Under a robot vacuum cleaner, a small swivelling gear housing carries the driven axle in two slots that are open below, and this part closes them, keeps the axle in and keeps hair off the gears; 200,000 are made a year. From the axle's centre, the housing's lower face is 1.1 mm down, 14.4 mm wide along the axle and 27 mm long with rounded ends, with screw bosses for 2.6 mm screws 10.1 mm ahead and behind; the 2 mm axle carries a gear 9.7 mm across inside the housing, centred there and 11.7 mm long with its hub, the wheels' hubs begin 7.4 mm to each side, and the floor is 10 mm down, of which 2 mm must stay free. The robot's weight bears on the top of the slots, so only the wheel set hangs on this part when the robot is lifted.

With the weight taken by the housing, this needn't be a bearing material, and moulded ABS will do. It is a flat plate, 1.5 mm thick, with a trough round the gear.

The trough is a half-round about the axle with an inner radius of 5.4 mm, which leaves about 0.5 mm round the gear's teeth. With a 1.2 mm wall its outside reaches 6.6 mm down, so 3.4 mm stays free above the floor. Its end walls rise to the plate's upper face, 0.1 mm under the axle. They close the slots and catch the wheel set without rubbing on it while it drives.

The outline follows the housing and clears the wheels' hubs by 0.2 mm. The 2.9 mm screw holes lie in the flat ends, where the screw heads clear the trough.

The part in CadQuery (millimetres):

```python
"""Cap of the turret, the swivelling gear housing. The origin is on the floor, 10 mm under the axle's centre; x runs along the axle and z up."""

import cadquery as cq

WALL = 1.5
THIN = 1.2
DRAFT = 1.0
CLEAR = 2.9
WHEEL_D = 20
AXLE_Z = WHEEL_D / 2
MODULE = 0.5
Z_MITRE = 18
TURRET_R = 13.5
TURRET_HALF = 7.2
TURRET_SPLIT = 8.9
TURRET_SCREWS = [(0, 10.1), (0, -10.1)]


def drafted(outline, root, tip, draft=DRAFT):
    """Extrudes an outline from the height root down to the height tip, narrowing by the draft."""
    plane = cq.Plane(origin=(0, 0, root), xDir=(1, 0, 0), normal=(0, 0, -1))
    return cq.Workplane(plane).placeSketch(outline).extrude(root - tip, taper=draft)


def turret_outline(grow=0.0):
    return (
        cq.Sketch()
        .circle(TURRET_R + grow)
        .rect(2 * (TURRET_HALF + grow), 3 * TURRET_R, mode="i")
        .vertices()
        .fillet(2.5 + grow)
    )


crown_room = MODULE * Z_MITRE / 2 + 0.9
axle = cq.Workplane("YZ", origin=(0, 0, AXLE_Z))
outside = (
    axle.circle(crown_room + THIN)
    .extrude(TURRET_R, both=True)
    .intersect(drafted(turret_outline(), TURRET_SPLIT, 0))
)
inside = (
    axle.circle(crown_room)
    .extrude(TURRET_R, both=True)
    .intersect(drafted(turret_outline(-THIN), TURRET_SPLIT, 0))
)
cap = (
    drafted(turret_outline(), TURRET_SPLIT, TURRET_SPLIT - WALL)
    .union(outside)
    .cut(inside)
    .faces(">Z")
    .workplane(origin=(0, 0, TURRET_SPLIT))
    .pushPoints(TURRET_SCREWS)
    .hole(CLEAR)
)

result = cap
```
